Design the hinge pin at the foot of a lifting linkage.

- A cast block holds it in two ears with 20 H7 bores. The ears' outer faces are 44 mm apart.
- Between the ears swings a link's end, 20 mm wide, with a PTFE-lined bush of 20 mm bore. It swings about 30 degrees, some 100 times a shift, without grease.
- The block's foot forms a flat ledge 12 mm below the pin's axis. It reaches 3 mm beyond each ear.
- The pin goes in by hand from the robot's middle and must come out again for service.
- It must neither wander nor turn in the ears.
- The link pushes with 8 kN at worst.
- 4,000 pins a year.

A lined bush lasts only on a hard, smooth shaft. The pin is therefore turned from 42CrMo4, induction hardened and ground to 19.97 mm, a slip fit in both the ears and the bush.

Strength is ample. In double shear each section takes 4 kN, or 13 MPa.

A head 26 mm across and 3 mm thick stops the pin on the inner ear. A groove for a standard 20 mm circlip lies 0.2 mm beyond the other ear, with 2.5 mm of pin beyond it as backing. The head has one flat, 11.6 mm from the axis. It stands 0.4 mm over the block's ledge and keeps the pin from turning without any extra piece.

Under the head a short relief to 19.6 mm gives the grinding wheel room to run out. The far end is tapered for 1 mm, so it finds the bush.

The part in FreeCAD (millimetres):

```python
"""Base pin, drawn upright about the middle between the ears. Its head is toward +z; its flat is toward -y, which is down in the robot."""

import FreeCAD as App
import Part
from FreeCAD import Vector

FORK_W = 44
PIN_D = 20
PIN_FIT, GROOVE_D, GROOVE_W, PIN_END = 19.97, 19, 1.3, 4  # f7, a slip fit in 20 H7 and in the bushes; grooves to DIN 471
PIN_HEAD, PIN_FLAT, PIN_RELIEF = (26, 3), 11.6, 19.6


def turned(profile):
    """A revolved profile of (diameter, height) points."""
    points = [Vector(d / 2, 0, z) for d, z in profile]
    face = Part.Face(Part.makePolygon(points + points[:1]))
    return face.revolve(Vector(0, 0, 0), Vector(0, 0, 1), 360)


def pin(grip):
    """A headed pin with a circlip groove. A flat keeps its head from turning."""
    (head, t), face = PIN_HEAD, grip / 2
    near, far, tip = -face - 0.2, -face - 0.2 - GROOVE_W, -face - PIN_END
    piece = turned([(0, tip), (PIN_D - 1, tip), (PIN_FIT, tip + 1), (PIN_FIT, far), (GROOVE_D, far), (GROOVE_D, near), (PIN_FIT, near),
                    (PIN_FIT, face - GROOVE_W), (PIN_RELIEF, face - GROOVE_W), (PIN_RELIEF, face), (head, face), (head, face + t), (0, face + t)])
    flat = Part.makeBox(2 * head, head - PIN_FLAT, t, Vector(-head, -head, face))
    return piece.cut(flat)


result = pin(FORK_W)
Part.show(result)
```
